After every quarter turn of an idler pulley, a light sensor must confirm that a cable soldering machine has stepped fully, to within 1.5° either way. Design the piece that turns with the pulley and signals this. It fits on the hub's end face, which is 56 mm across, has a 32 mm bore and three M4 threads on a 22 mm radius; a fixed 19 mm sleeve passes through the middle. The sensor's slot is 3.4 mm wide, centred 1 mm out from that face, open toward the axis at 51 mm radius and closed at 61 mm. Cable carriers, with their screw heads, pass 1 mm behind the hub face, and a side plate stands 5.5 mm in front of it and ends 18 mm past the axis, on the side away from the sensor. Speed reaches 450° a second; the yearly need is 60.

The slot and the thin space beside the hub call for a flat disc. It is 2 mm thick, which leaves 0.7 mm on each side in the sensor.

At 116 mm diameter its edge enters the slot by 7 mm and stays 3 mm off the closed end. Four notches, one for each quarter turn, are 8 mm deep. They reach in to 50 mm radius, past the slot's mouth, so the light passes wherever the beam lies along the disc's overlap. Each is 2 mm wide, which at about 54 mm radius is 2.1°, or 1.1° to either side.

The 24 mm bore clears the fixed sleeve by 2.5 mm all round. Three 4.5 mm holes take low-headed M4 screws, which stay clear of the side plate. Their play of 0.25 mm at 22 mm radius lets the disc sit up to 0.65° off. Added to the notch's 1.1° that makes 1.7°, more than the 1.5° allowed, so the disc must be set on the machine, at the stop where one screw points away from the sensor: there it lies 4 mm past the side plate's end, where a key reaches it. Turn the disc on its loose screws until the light goes out equally far to either side of the pulley's true stop, tighten that screw, then turn the pulley to bring the other two there.

Laser cutting makes the whole part in one operation. In 304 it needs no coating.

The part in build123d (millimetres):

```python
"""Index disc."""

from build123d import *

CLEAR = {3: 3.4, 4: 4.5, 5: 5.5, 6: 6.6, 8: 9, 10: 11, 12: 13.5}  # ISO 273 clearance holes
DISC_D = 116
DISC_T = 2
DISC_NOTCH = (2, 8)
DISC_SCREW_R = 22

wide, deep = DISC_NOTCH
with BuildPart() as disc:
    with BuildSketch():
        Circle(DISC_D / 2)
        with PolarLocations(DISC_D / 2, 4):
            Rectangle(2 * deep, wide, mode=Mode.SUBTRACT)
        Circle(12, mode=Mode.SUBTRACT)
        with PolarLocations(DISC_SCREW_R, 3):
            Circle(CLEAR[4] / 2, mode=Mode.SUBTRACT)
    extrude(amount=DISC_T)

result = disc.part
```
